This is the striking edge of a fighting robot's spinning shell, which turns clockwise from above at 600 rpm against opponents closing at 2 m/s. It is welded under an upright steel skirt, 1,100 mm outside and 3 mm thick, that ends 28 mm above the floor; fixed blocks inside reach a radius of 520 mm and need at least 10 mm of clearance, nothing may swing beyond 600 mm, and tilting of the robot takes up 9 mm of floor clearance at the rim. It must take 30 kN on one striking face, and one is made a year.

At 600 rpm, four teeth pass 25 ms apart, and an opponent moves 50 mm between them. That is more than the 20 mm tooth height, so the whole face can bite; many more teeth would only graze.

I laser-cut ring and teeth in one from 8 mm wear plate of 450 HB. A blow on the 14 mm of flat face above the root fillet presses with 30,000 / (14 × 8) = 268 MPa, well below what this plate bears. The faces are radial and lead clockwise. Behind each, a 5° land and a long back slope carry the force into the ring, and a 6 mm fillet eases the root.

The ring runs from 1,070 to 1,110 mm in diameter. That leaves a ledge of 12 mm inside the skirt and 5 mm outside it for fillet welds, and 15 mm to the blocks. Its underside is 20 mm up, so 11 mm remains when the robot tilts. The plate is warmed before welding, against cracks.

CAD program (CadQuery, mm):

```python
"""Rim hoop. The striking edge: a flat ring of wear plate under the skirt, with four teeth that bite 20 deep. Its underside is z = 0, 20 above the floor."""

from math import cos, radians, sin
import cadquery as cq

HOOP_T, HOOP_BORE, HOOP_D = 8, 1070, 1110
STUDS = 8
STUD_ANGLE = 40.5
SLOPE_BOLT_ANGLE = STUD_ANGLE - 180 / STUDS
SEAMS = 4
SEAM_ANGLE = SLOPE_BOLT_ANGLE
RIM_TOOTH_R, RIM_TOOTH_ANGLE, RIM_TOOTH_LAND, RIM_TOOTH_SWEEP = 575, SEAM_ANGLE + 8, 5, 30  # the shell's skin has four seams; a tooth's face stands 8 degrees anticlockwise of each, and leads clockwise, seen from above


def polar(r, angle):
    return r * cos(radians(angle)), r * sin(radians(angle))


def circle_of(r, count, start=0):
    return [polar(r, start + 360 * k / count) for k in range(count)]


r, land = HOOP_D / 2, RIM_TOOTH_LAND
tooth = (
    cq.Workplane("XY")
    .moveTo(0, 0)
    .lineTo(RIM_TOOTH_R, 0)
    .lineTo(*polar(RIM_TOOTH_R, land))
    .threePointArc(polar((RIM_TOOTH_R + r) / 2, (land + RIM_TOOTH_SWEEP) / 2), polar(r, RIM_TOOTH_SWEEP))
    .close()
    .extrude(HOOP_T)
)

part = cq.Workplane("XY").circle(r).extrude(HOOP_T)
for k in range(SEAMS):
    part = part.union(tooth.rotate((0, 0, 0), (0, 0, 1), RIM_TOOTH_ANGLE + 360 * k / SEAMS))

roots = [cq.Vector(x, y, HOOP_T / 2) for x, y in circle_of(r, SEAMS, RIM_TOOTH_ANGLE)]
part = (
    part.edges("|Z")
    .filter(lambda e: any((e.Center() - root).Length < 0.01 for root in roots))
    .fillet(6)
)

bore = cq.Workplane("XY").circle(HOOP_BORE / 2).extrude(HOOP_T)
result = part.cut(bore)
```
